A 1.9 kg display, 660 x 185 x 35 mm, has to stand in front of a pod's dash, facing the rider. Take the top edge of the dash's upright wall as the datum. The wall has four M5 inserts, 75 mm apart across, at 30 and 100 mm below the edge. The display's centre is 166 mm in front of the wall and 12 mm above the edge, its top leaning 25 degrees back toward the dash. Its back has four M4 threads, 75 mm apart across, at 35 and 70 mm below the centre. Visitors may press on the middle of it with 250 N. Only one is needed, and it will be seen from the side.

One folded strip joins the two faces, with no weld to hide and no tool to buy. It is laser-cut from 5 mm 5052, which folds well at the 8 mm inner radius, then tumbled and painted.

The strip climbs the dash wall, turns forward just above its edge, and turns down 65 degrees to lie flat on the display's back. All eight screws so pass square through flat metal.

Hand and display weigh 269 N at 164 mm from the wall leg, which makes 44 N m. The strip is 110 mm wide, and 99 mm remain beside the upper pair of 5.5 mm holes: 44,000 / 412 mm³ = 107 MPa, against about 190 for the sheet. At 3 mm thick, the same section would see almost 300 MPa and bend.

CAD program (CadQuery, mm):

```python
"""Display bracket. One leg lies on the dash's wall, the other on the display's back.
The top edge of the dash's wall is at x = DASH_X, z = SHELF_Z; +x points away from the rider, and z up."""

import math
import cadquery as cq

SHELF_Z, DASH_X = 750, 700
SCREEN_T = 35
SCREEN_LEAN = 25
SCREEN_X = 534
SCREEN_Z = 762
BRACKET_T = 5
BRACKET_R = 8
BRACKET_W = 110
BRACKET_ZS = (650, 720)
VESA_YS, VESA_ZS = (-37.5, 37.5), (-35, -70)  # VESA MIS-C, 75 x 35

BRACKET_SCREWS = [(y, z) for z in BRACKET_ZS for y in VESA_YS]
CLEAR = {3: 3.4, 4: 4.5, 5: 5.5, 6: 6.6, 8: 9, 10: 11}

LEAN = math.radians(SCREEN_LEAN)
# local x runs along y, local y up the display, and the normal out of its back
SCREEN = cq.Plane(origin=(SCREEN_X, 0, SCREEN_Z), xDir=(0, 1, 0), normal=(math.cos(LEAN), 0, -math.sin(LEAN)))
VESA_SCREWS = [(y, z) for z in VESA_ZS for y in VESA_YS]
BRACKET_Z = SHELF_Z + BRACKET_T
BRACKET_BACK = SCREEN.toWorldCoords((0, 0, (SCREEN_T + BRACKET_T) / 2))
BRACKET_KNEE = BRACKET_BACK.x + (BRACKET_Z - BRACKET_BACK.z) * math.tan(LEAN)
BRACKET_LEG = 80
BRACKET_X = DASH_X - BRACKET_T / 2
BRACKET_PATH = [(BRACKET_X, BRACKET_ZS[0] - 12), (BRACKET_X, BRACKET_Z), (BRACKET_KNEE, BRACKET_Z),
                (BRACKET_KNEE - BRACKET_LEG * math.sin(LEAN), BRACKET_Z - BRACKET_LEG * math.cos(LEAN))]

# from the middle line to the outer face, at each point of the path
half = BRACKET_T / 2
steps = [(half, 0), (half, half), (-half * math.tan((math.pi / 2 - LEAN) / 2), half),
         (-half * math.cos(LEAN), half * math.sin(LEAN))]
outer = [(x + dx, z + dz) for (x, z), (dx, dz) in zip(BRACKET_PATH, steps)]
inner = [(x - dx, z - dz) for (x, z), (dx, dz) in zip(BRACKET_PATH, steps)]


def bends(points):
    """Selector of the two bend edges of one side of the sheet."""
    (x1, z1), (x2, z2) = points[1:3]
    return cq.selectors.NearestToPointSelector((x1, 0, z1)) + cq.selectors.NearestToPointSelector((x2, 0, z2))


strip = (
    cq.Workplane("XZ")
    .polyline(outer + inner[::-1])
    .close()
    .extrude(BRACKET_W / 2, both=True)
    .edges("|Y").edges(bends(inner)).fillet(BRACKET_R)
    .edges("|Y").edges(bends(outer)).fillet(BRACKET_R + BRACKET_T)
)

dash_holes = (
    cq.Workplane("YZ", origin=(DASH_X, 0, 0))
    .pushPoints(BRACKET_SCREWS)
    .circle(CLEAR[5] / 2)
    .extrude(-(BRACKET_T + 1))
)
screen_holes = (
    cq.Workplane(SCREEN)
    .workplane(offset=SCREEN_T / 2 + BRACKET_T)
    .pushPoints(VESA_SCREWS)
    .circle(CLEAR[4] / 2)
    .extrude(-(BRACKET_T + 1))
)

result = strip.cut(dash_holes).cut(screen_holes)
```
